The foot of a robot arm: it joins the first joint to a mounting plate and lets the supply cable in.

- Datum: centre of the underside, z up.
- Plate below: M10 threads on an 88 mm radius at 45, 135, 225 and 315°. Two 6 mm dowels on the same radius at 90 and 270° stand 6 mm proud.
- First joint above: its shoulder lands at z = 76.2. Below that a 131.94 mm spigot reaches 12 mm down, with 20 radial M4 threads 6.9 mm under the shoulder, the first at 9°. A 3 mm clocking hole, 2.3 deep, lies in the shoulder at radius 68.5, 0°.
- A 12 mm wide rubber band, 72 mm in outer radius, will cover those screws.
- Cable: 12.5 mm, through an M20 x 1.5 gland at z = 32, toward 180°. An M4 earth screw is needed inside.
- A flat cover, 154 x 1.5 mm, closes the underside on four M3 screws at radius 71.5.
- Load: 360 N m overturning, 353 N m twist. IP54. 1,000 a year.

The load comes in at a 66 mm radius and leaves through bolts at 88, so the body is a hollow cone on a 206 mm foot. It is wider inside than at either mouth. I cast it in A356 in a gravity die over a sand core, which leaves through both ends, and machine the faces and the socket.

The cone's wall is about 7 mm. The four bolts stand in open pockets, so a key reaches them from above, and the wall is led round each pocket.

The socket is bored to 132 mm for the spigot. Its countersinks lie 7.0 mm under the face, 0.1 mm beyond the spigot's threads, so the screws pull the joint shut. The neck is stepped back 1 mm for the band.

One dowel enters a 6.02 mm hole, the other a slot 2 mm longer that points at the hole. Errors in spacing then can't jam the foot. A flat boss takes the gland, and a lug inside takes the earth screw.

The model, in build123d:

```python
"""Base."""

import math
from dataclasses import dataclass
from build123d import *

SHOULDER_HEIGHT = 165.2  # foot to J2
KEY_PROUD = 2
DOWEL_SLIP = 0.02  # oversize reamer, for the hole that a dowel slides into
O_CORD = 1.5
LEAD = 0.5  # lead-in chamfer
CAST_STOCK = 1.2
CLEAR = {2: 2.4, 2.5: 2.9, 3: 3.4, 4: 4.5, 5: 5.5, 6: 6.6, 10: 11}
SUNK_HEAD = 2.24  # times the thread
SUNK_BELOW = 0.2


@dataclass(frozen=True)
class Ring:
    """A spigot in a socket, clocked by a dowel in the socket's face and drawn up by radial screws under a rubber band."""
    r: float  # outside
    band: float  # width of the band
    fit: float  # radius of the socket
    m: int
    count: int
    screw: int  # length
    row: float  # the screws lie this far into the band, away from the socket's face
    dowel: tuple = (3, 8)
    lip: float = 0  # on a tube: seam to band
    flare: float = 0  # the band grows by this toward the seam

    @property
    def floor(self):
        return self.r - BAND_THICK

    @property
    def spigot(self):
        return self.lip + self.band + 3

    @property
    def bore(self):
        return self.fit - self.m - 3

    @property
    def dowel_deep(self):
        return self.dowel[1] - KEY_PROUD


BAND_THICK = 1
SHOULDER_RING = Ring(r=72, band=12, fit=66, m=4, count=20, screw=12, row=7)  # screws and dowels under all bands
RUN_GAP = 0.5  # housing to output flange
COLLAR_GAP = 0.4
BRIM = 3  # the flexspline's flange
SEAL_WIDTH = 4
BEARING_WIDTH = 7  # 68 series
BEARING_SECTION = 6
SHIELD_SPIGOT = 1.5
SHIELD_FLANGE = 3.5
SHIELD_HUB = 9
FRICTION, FRICTION_THICK, PRESSURE_THICK, RATCHET_THICK = 0.38, 0.5, 1, 2
RATCHET_RING = 6
HUB_LONG = 4.5
MAGNET_THICK, AIR_GAP = 1.5, 0.5
PIN_STEM = 5
CARRIER_THICK, BOARD_GAP, BOARD_THICK = 2, 6, 1.6
TUBE_WALL, TAIL_WIDTH = 1.5, 4  # at the cable tube's two seats; its bearing is of the 67 series
NUT_HIGH = 3
TONGUE_LONG = 5
SHIELD_PILLAR = 18
TRIM_NARROW = 2.5


def tan(degrees):
    return math.tan(math.radians(degrees))


@dataclass(eq=False)
class Size:
    """One size of joint. z runs from the housing's front face toward the cap; the neck points along +x. Round sizes are radii."""
    name: str
    ring: Ring
    drum: float
    wall: float
    front: float  # front face to the neck's axis
    back: float  # neck's axis to the top of the cap
    seam: float  # joint axis to the end of the blend
    mouth: float  # neck's axis to the middle of the slanted rim
    rim_slant: float
    skirt_slant: float  # of the cap's edge
    cap_wall: float
    bevel: tuple  # the cap's chamfer: wide, high
    dish: tuple  # land, slope and depth of the cap's dish
    pocket: float  # round a cap screw
    pillars: int
    pillar_r: float
    last_pillar: float
    rim: float  # bright edge of the output flange
    web: float  # floor of the output flange
    gear: int
    ratio: int
    gear_r: float
    spline_r: float
    spline: float  # width of the circular spline
    roller: float  # width of the crossed roller bearing
    fixed_r: float
    output_r: float
    outputs: int
    m: int  # of the gear's screws
    fixed_screw: int
    output_screw: int
    motor_r: float
    gap_r: float
    rotor_r: float
    stack: float
    winding: float
    journal: float
    nose: float
    nose_seal: float  # outside
    hub_r: float  # of the encoder hub's thread
    tube: float
    tail: float  # both seats of the cable tube
    tail_r: float  # outside of its bearing
    tip: float  # of the ratchet
    spokes: int
    notch: float  # width of the motor leads' way
    passage: float  # width of the trunk's way, which its finished plug passes
    o_rings: tuple  # inside diameters of the face seals under the circular spline and under the flexspline's brim
    wave: tuple  # the brake's wave washer: outside and inside diameter, sheet, working height, newtons there
    waves: int  # nested
    preload: float  # newtons of the bearings' wave washer, which holds the motor shaft forward against the wave generator's thrust
    knob: float  # height of the release knob
    motor_nm: float  # without end
    amps: float
    gear_nm: tuple  # largest average and repeated peak of the high-torque series
    rated: float  # no more than the gear's average, or the motor through the gear at 80%
    peak: float  # the controller's limit
    speed: float

    def __post_init__(self):
        self.inner = self.drum - self.wall
        self.top = self.front + self.back
        self.socket = self.seam + self.ring.band  # face of a neck that takes an output flange
        self.out_face = -RUN_GAP - self.rim
        self.out_end = self.out_face - self.ring.band
        self.pitch_r = round(self.gear * 1.27, 1)
        self.seat = self.spline + 1 + self.roller + BRIM
        self.bulkhead = self.seat + min(2 * self.m + 1, 10)
        self.sleeve = self.motor_r + self.wall + 0.5
        self.bearing_r = self.journal + BEARING_SECTION
        self.front_seat = self.bearing_r + 0.015  # G7, for retaining compound
        self.seal_r = self.journal + 3.5
        self.bearing_z = self.seat + SEAL_WIDTH + 0.5
        self.stack_z = self.bearing_z + BEARING_WIDTH + 0.5 + self.winding
        self.shield_z = self.stack_z + self.stack + self.winding + 0.5 + SHIELD_SPIGOT
        self.rear_z = self.shield_z - SHIELD_SPIGOT
        self.collar_z = self.rear_z + BEARING_WIDTH
        self.ratchet_z = self.shield_z + SHIELD_HUB + FRICTION_THICK
        self.friction_zs = self.ratchet_z - FRICTION_THICK, self.ratchet_z + RATCHET_THICK
        self.pressure_zs = self.friction_zs[0] - PRESSURE_THICK, self.friction_zs[1] + FRICTION_THICK
        self.wave_zs = [self.pressure_zs[1] + PRESSURE_THICK + k * self.wave[2] for k in range(self.waves)]
        self.hub_z = self.wave_zs[0] + 0.5
        self.shaft_end = self.hub_z + HUB_LONG
        self.magnet_z = self.shaft_end + AIR_GAP + MAGNET_THICK  # face of both encoder rings
        self.tail_z = self.magnet_z + AIR_GAP
        self.nut_z = self.tail_z + TAIL_WIDTH
        self.tube_end = self.nut_z + NUT_HIGH
        self.carrier_z = self.shield_z + SHIELD_FLANGE + SHIELD_PILLAR
        self.board_z = self.carrier_z + CARRIER_THICK + BOARD_GAP
        self.boss_z = self.board_z + BOARD_THICK + self.last_pillar
        self.plate_r = self.pillar_r + 3.3
        self.rib_r = self.plate_r + 0.2  # where a rib stands above the rim
        self.gasket_r = self.plate_r + 0.5
        self.collar_r = self.gear_r - COLLAR_GAP
        self.friction_rs = self.journal + 0.5, self.journal + RATCHET_RING
        self.slip = FRICTION * self.waves * self.wave[4] * sum(self.friction_rs) / 1000 * (self.ratio + 1)
        assert self.slip < self.gear_nm[1]
        self.track_r = self.journal + 4.5  # the motor's encoder ring lies outside this, the output's inside
        self.disc_r = self.track_r + 3
        self.way_r = self.tail - TUBE_WALL
        self.eye_r = self.tube + 2  # hole in the drive board
        self.tie_r = self.eye_r - TONGUE_LONG / 2
        self.pin_r = self.tip + PIN_STEM / 2 + 0.5
        self.notch_r = self.sleeve + 2.5
        self.groove_r, self.recess_r = (self.o_rings[0] + O_CORD) / 2, self.o_rings[1] / 2 + O_CORD
        self.reader_r = self.disc_r - 1
        self.pillar_start = 180 / self.pillars
        self.fixed_start = 15 if self.pillars == 3 else 0  # between the ribs
        self.rim_z = self.front + self.mouth
        self.skirt_z = self.rim_z + TRIM_NARROW + self.drum * (tan(self.rim_slant) - tan(self.skirt_slant))
        self.low_z = self.rim_z - self.drum * tan(self.rim_slant) - 2


SHOULDER = Size("Shoulder", SHOULDER_RING, drum=74.5, wall=4.5, front=80.5, back=95, seam=79, mouth=49, rim_slant=23, skirt_slant=18.5,
                cap_wall=2.5, bevel=(11, 7), dish=(3, 4, 2.5), pocket=4.5, pillars=4, pillar_r=65.5, last_pillar=37, rim=8, web=11,
                gear=32, ratio=120, gear_r=71, spline_r=55, spline=14, roller=22, fixed_r=66, output_r=50, outputs=12, m=5, fixed_screw=35, output_screw=35,
                motor_r=47, gap_r=33, rotor_r=25, stack=30, winding=6, journal=20, nose=17.5, nose_seal=21, hub_r=18, tube=15.5, tail=15, tail_r=18.5, tip=38, spokes=4,
                notch=20, passage=28, o_rings=(86, 118),
                wave=(51.6, 43.5, 0.6, 2.4, 100), waves=2, preload=230, knob=5.3, motor_nm=3.0, amps=15, gear_nm=(281, 459), rated=281, peak=353, speed=120)
FOOT_R, FOOT_THICK, CONE_R, BASE_WALL, BASE_MOUTH, BASE_DRAFT = 103, 12, 97, 7, 66, 2
BASE_TOP = SHOULDER_HEIGHT - SHOULDER.front + SHOULDER.out_face
BASE_NECK = BASE_TOP - SHOULDER_RING.band
BOLT_R, BOLT_POCKET, BOLT_SEAT = 88, 26, 13
DOWEL_D = 6
DOWEL_DEEP = 7
DOWEL_SLOT = 2
COVER_R = 77
COVER_RECESS = 4
COVER_SCREW_R = 71.5
GLAND_Z = 32
GLAND_FACE = 100
GLAND_BOSS = 36
GLAND_THREAD = 20
EARTH_ANGLE = 135
UP = (Align.CENTER, Align.CENTER, Align.MIN)
DOWN = (Align.CENTER, Align.CENTER, Align.MAX)


def corners(points):
    """Each corner of a closed profile as (start, middle, end). A third number is a chamfer, or a radius if it is negative."""
    out = []
    for before, here, after in zip(points[-1:] + points[:-1], points, points[1:] + points[:1]):
        at, size = Vector(*here[:2]), here[2] if len(here) > 2 else 0
        back, on = (Vector(*before[:2]) - at).normalized(), (Vector(*after[:2]) - at).normalized()
        half = math.radians(back.get_angle(on)) / 2
        leg = size if size >= 0 else -size / math.tan(half)
        middle = at + (back + on).normalized() * size * (1 - 1 / math.sin(half)) if size < 0 else None
        out.append((at + back * leg, middle, at + on * leg))
    return out


def section(points, plane=Plane.XZ):
    """The face inside a closed profile of (radius, height) corners."""
    found, edges = corners(points), []
    for (start, middle, end), following in zip(found, found[1:] + found[:1]):
        if (end - start).length > 1e-6:
            edges.append(Edge.make_line(start, end) if middle is None else Edge.make_three_point_arc(start, middle, end))
        edges.append(Edge.make_line(end, following[0]))
    return plane * Face(Wire(edges))


def drilled(d, deep):
    Cylinder(d / 2, deep, align=DOWN, mode=Mode.SUBTRACT)


def reamed(d, deep):
    drilled(d, deep)
    drilled(d - 0.2, deep + 0.6)


def sink_d(m):
    return SUNK_HEAD * m + 2 * SUNK_BELOW


def countersunk(m, deep):
    r, wide = CLEAR[m] / 2, sink_d(m) / 2
    add(Solid.revolve(section([(0, -deep), (r, -deep), (r, r - wide), (wide + 0.1, 0.1), (0, 0.1)]), 360, Axis.Z), mode=Mode.SUBTRACT)


def facing(at, way):
    """A place whose z points the given way."""
    return Plane(at, z_dir=way).location


def circle_of(r, z, count, start=0, way=1):
    return [Rot(0, 0, start + 360 * k / count) * facing((r, 0, z), (0, 0, way)) for k in range(count)]


def radial(r, z, angle):
    return Rot(0, 0, angle) * facing((r, 0, z), (1, 0, 0))


def round_about(ring, r, z):
    """The places of a ring's screws, looking outward."""
    return [radial(r, z, 360 * (k + 0.5) / ring.count) for k in range(ring.count)]


def key_place(ring, z, angle=0, way=1):
    """The place of a ring's dowel, between two screws, on a face at z that looks the given way."""
    return circle_of((ring.fit + ring.floor) / 2, z, 1, angle, way)[0]


def dowel_seat(ring):
    drilled(ring.dowel[0], ring.dowel_deep)


def socket_bore(ring, face, deep):
    """A socket from its face inward, with its lead-in; deep has the sign of the way in."""
    lead = math.copysign(LEAD, deep)
    return [(0, face - lead), (ring.fit + 2 * LEAD, face - lead), (ring.fit, face + lead), (ring.fit, face + deep), (0, face + deep)]


BOLT_PLACES = circle_of(BOLT_R, BOLT_SEAT, 4, 45)
FOOT_HOLE, FOOT_SLOT = circle_of(BOLT_R, 0, 2, 90, -1)
COVER_PLACES = circle_of(COVER_SCREW_R, COVER_RECESS, 4, 0, -1)
GLAND_PLACE = facing((-GLAND_FACE, 0, GLAND_Z), (-1, 0, tan(BASE_DRAFT)))
EARTH_PLACE = Rot(0, 0, EARTH_ANGLE) * Pos(BASE_MOUTH - 9, 0, FOOT_THICK)


def base_skin(stock=0):
    ring, half = SHOULDER_RING, GLAND_BOSS / 2
    neck = [(ring.r + 0.3, BASE_NECK), (ring.r, BASE_TOP + stock)] if stock else [(ring.r, BASE_NECK), (ring.floor, BASE_NECK), (ring.floor, BASE_TOP)]
    with BuildPart() as boss:  # for the cable gland
        with BuildSketch(Plane.YZ.offset(-ring.fit)):
            with Locations((0, GLAND_Z)):
                Circle(half)
            Polygon((-half - 3, 4), (half + 3, 4), (half - 0.2, GLAND_Z + 2), (0.2 - half, GLAND_Z + 2), align=None)
        extrude(amount=ring.fit - FOOT_R)
        split(bisect_by=Plane(GLAND_PLACE), keep=Keep.BOTTOM)
    with BuildPart() as skin:
        revolve(section([(0, -stock), (FOOT_R + 0.04 * stock, -stock), (FOOT_R - 0.5, FOOT_THICK, -1.5), (CONE_R, FOOT_THICK, -2),
                         (ring.r + 6, BASE_NECK - 9, -12), *neck, (0, BASE_TOP + stock)]), Axis.Z)
        add(boss.part)
        with BuildSketch(Plane.XY.offset(BOLT_SEAT)):  # bolt pockets
            with PolarLocations(BOLT_R + 2 + BOLT_POCKET / 2, 4, 45):
                SlotCenterToCenter(BOLT_POCKET, BOLT_POCKET)
        extrude(amount=BASE_NECK - BOLT_SEAT, taper=-BASE_DRAFT, mode=Mode.SUBTRACT)
    return skin.part


def base_room(past=1):
    bore = SHOULDER_RING.fit - CAST_STOCK
    with BuildPart() as room:
        revolve(section([(0, -past), (BASE_MOUTH, -past), (BASE_MOUTH, FOOT_THICK), (CONE_R - BASE_WALL, FOOT_THICK, -3),
                         (bore + 7, BASE_NECK - 13, -8), (bore, BASE_NECK - 4, -3), (bore, BASE_TOP + past), (0, BASE_TOP + past)]), Axis.Z)
        with BuildSketch():  # walls round the bolt pockets and the gland
            with PolarLocations(BOLT_R + 2, 4, 45):
                Circle(BOLT_POCKET / 2 + BASE_WALL + 1)
            with Locations((-GLAND_FACE, 0)):
                RectangleRounded(26, GLAND_BOSS, 5)
        extrude(amount=BASE_NECK, mode=Mode.SUBTRACT)
        with BuildSketch(EARTH_PLACE):  # lug for the earth screw
            with Locations((6, 0)):
                SlotCenterToCenter(12, 12)
        extrude(amount=COVER_RECESS + 1 - FOOT_THICK, mode=Mode.SUBTRACT)
    return room.part


ring, skin, room, wide = SHOULDER_RING, base_skin(), base_room(), DOWEL_D + DOWEL_SLIP
with BuildPart() as base:
    add(skin)
    add(room, mode=Mode.SUBTRACT)
    revolve(section(socket_bore(ring, BASE_TOP, -ring.band - 0.5)), Axis.Z, mode=Mode.SUBTRACT)
    Cylinder(COVER_R + 0.5, COVER_RECESS, align=UP, mode=Mode.SUBTRACT)
    with Locations(round_about(ring, ring.floor, BASE_TOP - ring.row)):
        countersunk(ring.m, ring.floor - ring.fit + 1)
    with Locations(key_place(ring, BASE_TOP)):
        dowel_seat(ring)
    with Locations(BOLT_PLACES):
        drilled(CLEAR[10], BOLT_SEAT)
    with Locations(FOOT_HOLE):
        reamed(wide, DOWEL_DEEP)
        Cone(wide / 2, wide / 2 + LEAD, LEAD, align=DOWN, mode=Mode.SUBTRACT)
    for more, deep, taper in ((0, DOWEL_DEEP, 0), (2 * LEAD, 2 * LEAD, 45)):  # the slot points at the hole
        with BuildSketch():
            with Locations(FOOT_SLOT.position):
                SlotCenterToCenter(DOWEL_SLOT, wide + more, rotation=90)
        extrude(amount=deep, taper=taper, mode=Mode.SUBTRACT)
    with Locations(COVER_PLACES):
        drilled(3, FOOT_THICK)
    with Locations(EARTH_PLACE):
        drilled(4, FOOT_THICK)
    with Locations(GLAND_PLACE):
        drilled(GLAND_THREAD, GLAND_FACE - ring.r)

result = base.part
```
